In a robot's outer link, two nuts drive one upright shaft, and this part holds the upper one over the lower one's belt wheel. Heights count from the link's deck, which has a 76 mm bore about the shaft, four M4 threads on a 64 mm square and room for an 84 mm square foot. The upper nut's bearing must sit 50 mm up: a 48 mm body reaching 15 mm down from its seat, under a 64 mm flange with six holes on a 56 mm circle, for three M4 screws and, between them, the M4 studs of three posts that carry an end stop. The wheel below, 62.4 mm across with its belt, reaches 28 mm up; the belt, from 11 to 26 mm up, leaves to one side for a 44-tooth S3M wheel 137.5 mm away. Both nuts must line up. An overrun presses the bearing down with about 7 kN. Make 1,500 a year.

A bell over the wheel carries the bearing all round and lines it up with the bore below. Milled from solid it would be mostly chips, so at this volume it is cast in A356 in a metal die and heat treated to T6, and its seats, holes and belt opening are machined. Inside and outside taper by 1 mm in radius to leave the die.

The wall is 5.3 mm thick, on an 82 mm square foot 6 mm thick. A 75.96 mm spigot, 3 mm deep, centres it in the link. The roof is 15 mm thick, so the 48 H7 bore holds the bearing's whole body and the M4 threads get 10 mm.

The belt needs a way out, so a window 29 mm high opens one side up to 5 mm short of the axis. The rest of the wall takes the 7 kN off centre: 10 MPa direct and about 35 MPa in bending, far below the alloy's yield of about 200 MPa.

The model, in CadQuery:

```python
"""Nut carrier. Heights (_Z) are above the robot's table; the link's deck lies at 276."""

import math
import cadquery as cq

CORE_DRAFT = 2.0
STOCK = 1.5
LEAD_IN = 0.5
PLAY = 0.04
PITCH = {3: 0.5, 4: 0.7, 5: 0.8, 6: 1.0, 8: 1.25, 10: 1.5}
TAP_DRILL = {3: 2.5, 4: 3.3, 5: 4.2, 6: 5.0, 8: 6.8, 10: 8.5}
CLEAR = {3: 3.4, 4: 4.5, 5: 5.5, 6: 6.6, 8: 9.0}
THREAD = dict(nut=10)  # depths of blind threads


def circle_of(count, d, start=0.0, x=0.0):
    """Points evenly spaced on a circle of diameter d about (x, 0)."""
    turns = [math.radians(start + 360 * k / count) for k in range(count)]
    return [(x + d / 2 * math.cos(a), d / 2 * math.sin(a)) for a in turns]


def corners_of(length, width, x=0.0, y=0.0):
    return [(x + i * length / 2, y + j * width / 2) for i, j in ((1, 1), (-1, 1), (-1, -1), (1, -1))]


def slope(degrees):
    return math.tan(math.radians(degrees))


RING_D = 48
RING_FLANGE_T = 6
RING_CIRCLE = 56
NUT_PROUD = 10
SCREW_FACE_Z = 342  # the nut's upper face, which takes the pulley
SCREW_SEAT_Z = SCREW_FACE_Z - NUT_PROUD - RING_FLANGE_T
BALL_RING_SCREWS = circle_of(3, RING_CIRCLE)
STOP_POSTS = circle_of(3, RING_CIRCLE, 60)
DECK_Z = 276
CARRIER_W = 82
CARRIER_R = 10
CARRIER_FOOT_T = 6
CARRIER_SPIGOT_D, CARRIER_SPIGOT_H, CARRIER_SCREWS = 76, 3, corners_of(64, 64)
CARRIER_Z = DECK_Z - CARRIER_SPIGOT_H
BELL_R, BELL_ROOM_R, BELL_ROOF_Z = (40, 39), (35, 34), 311
CARRIER_WINDOW_X, CARRIER_WINDOW_Z = -5, (283, 312)


def turned(profile):
    """Revolves the outline [(r, z), ...] about an upright axis."""
    return cq.Workplane("XZ").polyline(profile).close().revolve(360, (0, 0, 0), (0, 1, 0))


def cone(r0, z0, r1, z1):
    return turned([(0, z0), (r0, z0), (r1, z1), (0, z1)])


def seat(d, mouth, floor):
    """A bore with a lead-in at its mouth."""
    inward = math.copysign(LEAD_IN, floor - mouth)
    return turned([(0, mouth), (d / 2 + LEAD_IN, mouth), (d / 2, mouth + inward), (d / 2, floor), (0, floor)])


def carrier_form():
    """The nut carrier as a solid, with stock under its foot and on top."""
    foot_bottom, foot_top = CARRIER_Z - STOCK, DECK_Z + CARRIER_FOOT_T
    height = foot_top - foot_bottom
    less = height * slope(CORE_DRAFT)
    lower = cq.Sketch().rect(CARRIER_W, CARRIER_W).vertices().fillet(CARRIER_R)
    upper = cq.Sketch().rect(CARRIER_W - 2 * less, CARRIER_W - 2 * less).vertices().fillet(CARRIER_R - less)
    foot = (
        cq.Workplane("XY", origin=(0, 0, foot_bottom))
        .placeSketch(lower, upper.moved(cq.Location(cq.Vector(0, 0, height))))
        .loft(ruled=True)
    )
    return foot.union(cone(BELL_R[0], foot_top, BELL_R[1], SCREW_SEAT_Z + STOCK))


def carrier_room():
    room = cone(BELL_ROOM_R[0], CARRIER_Z - STOCK, BELL_ROOM_R[1], BELL_ROOF_Z)
    return room.faces(">Z").edges().fillet(2)


spigot = (CARRIER_SPIGOT_D - PLAY) / 2
machined = cq.Workplane("XY", origin=(0, 0, DECK_Z)).rect(100, 100).extrude(SCREW_SEAT_Z - DECK_Z)
window = (
    cq.Workplane("XY", origin=(CARRIER_WINDOW_X - 20, 0, CARRIER_WINDOW_Z[0]))
    .rect(40, 100)
    .extrude(CARRIER_WINDOW_Z[1] - CARRIER_WINDOW_Z[0])
)

part = (
    carrier_form()
    .intersect(machined)
    .union(turned([(0, CARRIER_Z), (spigot - LEAD_IN, CARRIER_Z), (spigot, CARRIER_Z + LEAD_IN), (spigot, DECK_Z), (0, DECK_Z)]))
    .cut(carrier_room())
    .cut(seat(RING_D, SCREW_SEAT_Z, BELL_ROOF_Z))  # 48 H7, for the ball nut's ring
)

# Blind threads, drilled three pitches deeper.
part = (
    part.faces(">Z")
    .workplane(origin=(0, 0, SCREW_SEAT_Z))
    .pushPoints(BALL_RING_SCREWS + STOP_POSTS)
    .hole(4, THREAD["nut"])
    .pushPoints(BALL_RING_SCREWS + STOP_POSTS)
    .hole(TAP_DRILL[4], THREAD["nut"] + 3 * PITCH[4])
    .pushPoints(CARRIER_SCREWS)
    .hole(CLEAR[4])
    .cut(window)  # the roll belt leaves here
)

result = part
```
